A folding vehicle's front frame ends in an upright 40 mm bulkhead. Its lower hinge tongue, two steering stops and two lock lugs, for a bar that locks the steering during service and transport, are welded to the rear face. At full lock the cylinders press on one stop with 192 kN, 207 mm from the middle, while the tongue in the middle pulls back as hard. The bulkhead needs a horizontal stiffener on its front face, level with the tongue, to take this to the side rails.

Datum: the middle, and the bulkhead's front face. The rails' inner faces are at x ±435, and fillet welds fill the corners between rails and bulkhead. The strip of bulkhead that works with the stiffener is 206 mm high. A gearbox hangs 70 mm above the tongue's centre line. Painted with the frame; 12 a year.

The two 192 kN forces make a couple of 40 kN m. The rails answer it with 46 kN each, which leaves 20 kN m of bending in the middle. The bulkhead alone would bend about its thin 40 mm.

A 20 mm S355 plate, 120 mm deep, turns it into a T-section. With the 206 mm strip as flange the section modulus is about 130 cm³, so the stress is near 150 MPa. At 20 mm thick the plate also stays well below the gearbox.

Towards the rails the plate deepens to 240 mm. That gives some 225 mm of weld on each rail and spreads the reaction along it. R100 corners ease the change of depth.

The ends are sniped by 15 mm, so the plate sits over the corner welds without grinding. It is one flat laser-cut blank.

The model, in build123d:

```python
"""Bulkhead rib. Carries the lower tongue, the steering stops and the lock lugs on to both rails. Its corners are sniped to clear the rails' welds."""

import math
from build123d import *

RAIL_X = 450
RAIL_T = 15
RAIL_IN = RAIL_X - RAIL_T
HINGE_RIB_DEPTH, HINGE_RIB_END, HINGE_RIB_T, HINGE_RIB_R, SNIPE = 120, 240, 20, 100, 15  # behind the lower tongue; deeper at the rails


def sin(angle):
    return math.sin(math.radians(angle))


def tan(angle):
    return math.tan(math.radians(angle))


def both_sides(corners):
    """A half outline and its image across the second axis."""
    return [*corners, *[(-c[0], *c[1:]) for c in reversed(corners) if c[0]]]


def outline(*corners, mode=Mode.ADD):
    """A polygon; a third number rounds that corner."""
    points, ends, edges = [Vector(*c[:2]) for c in corners], [], []
    for k, corner in enumerate(corners):
        here, radius = points[k], corner[2] if len(corner) > 2 else 0
        back, on = (points[k - 1] - here).normalized(), (points[(k + 1) % len(points)] - here).normalized()
        half = back.get_angle(on) / 2
        ends.append((here + back * radius / tan(half), here + on * radius / tan(half)))
        if radius:
            edges.append(Edge.make_three_point_arc(ends[k][0], here + (back + on).normalized() * (radius / sin(half) - radius), ends[k][1]))
    edges += [Edge.make_line(ends[k - 1][1], ends[k][0]) for k in range(len(ends)) if (ends[k - 1][1] - ends[k][0]).length > 1e-6]
    add(Face(Wire(edges)), mode=mode)


toe = RAIL_IN - SNIPE
with BuildPart() as rib:
    with BuildSketch():
        outline(*both_sides([(toe, 0), (RAIL_IN, SNIPE), (RAIL_IN, HINGE_RIB_END), (toe, HINGE_RIB_END), (toe - HINGE_RIB_END + HINGE_RIB_DEPTH, HINGE_RIB_DEPTH, HINGE_RIB_R)]))
    extrude(amount=HINGE_RIB_T / 2, both=True)

result = rib.part
```
